Seals the air behind a microphone cartridge and carries the cartridge on rubber.

- Cartridge: steel cup, 25.0 across. Behind its back face, a felt washer, plate and screw head reach 5.4 mm, within 22 across. The shell may cover at most the cup's last 4 mm; sound entries lie ahead of that.
- Air space behind the cup: 5 cm³ or more, airtight.
- Suspension: two rubber hubs in line, bore 7.8, together 15.6 long when free. They must be squeezed by 0.6 in all, whatever the screw's torque.
- A plate, 0.8 thick with a 3.2 hole, closes the far end under a 2.5 x 8 tapping screw.
- Whole cartridge: 55 g.
- Surrounding grille: 43 inside.
- 100,000 a year, indoors.

One ABS moulding makes both the cup-shaped chamber and the stem for the rubber hubs. ABS bonds well to seal the joint and takes a tapping screw.

The mouth is 25.24 across and laps the cup by 2.5 mm, down to a shoulder that sets the depth. Behind it, a chamber about 24 across and 15.7 deep holds roughly 7 cm³. Its wall is about 2 mm, thinning to 1.4 round the mouth.

The stem is 15 mm long and tapers from 8 mm across to 7.7, so the hubs slide on easily and grip it over the first two thirds. The plate stops on its end, which fixes the squeeze at 15.6 − 15 = 0.6 mm however hard the screw is driven.

The screw's hole is 9 mm deep from the stem's end. A core from the chamber side runs 3.5 mm into the stem to keep the wall even. The two stop 2.5 mm apart, so the chamber stays closed.

CAD program (CadQuery, mm):

```python
"""Cartridge shell."""

import cadquery as cq

LARGE_PILOT = 2
MOUNT_TUBE_L = 9
RING_HUB_L = 3.3
RING_SQUEEZE = 0.3
SHELL_L, SHELL_WALL, SHELL_STEM, SHELL_LAP = 20, 1.5, 8, 2.5
CUP_D = 25
SHELL_STEM_L = MOUNT_TUBE_L + 2 * (RING_HUB_L - RING_SQUEEZE)
CUP_SEAT = CUP_D + 0.24


def half_section(*corners):
    """A half section in the XZ plane through corners (r, z), or (r, z, radius) where they are rounded."""
    points = [corner[:2] for corner in corners]
    sketch = cq.Sketch().polygon(points + points[:1])
    for r, z, radius in (corner for corner in corners if len(corner) == 3):
        sketch = sketch.reset().vertices(cq.selectors.NearestToPointSelector((r, z, 0))).fillet(radius)
    return cq.Workplane("XZ").placeSketch(sketch.reset())


seat, stem, shoulder = CUP_SEAT / 2, SHELL_STEM / 2, SHELL_L - SHELL_LAP
shell = half_section(
    (0, 9 - SHELL_STEM_L), (LARGE_PILOT / 2 - 0.05, 9 - SHELL_STEM_L), (LARGE_PILOT / 2 + 0.05, -SHELL_STEM_L),
    (stem - 0.15, -SHELL_STEM_L), (stem, 0, 0.5), (seat + SHELL_WALL - 0.4, 0, 2), (seat + SHELL_WALL - 0.1, SHELL_L),
    (seat, SHELL_L), (seat, shoulder, 0.3), (seat - 0.6, shoulder), (seat - 0.8, SHELL_WALL + 0.3, 0.8),
    (2, SHELL_WALL + 0.3, 0.8), (1.9, -3.5, 0.8), (0, -3.5),
).revolve(360, (0, 0, 0), (0, 1, 0))

result = shell
```
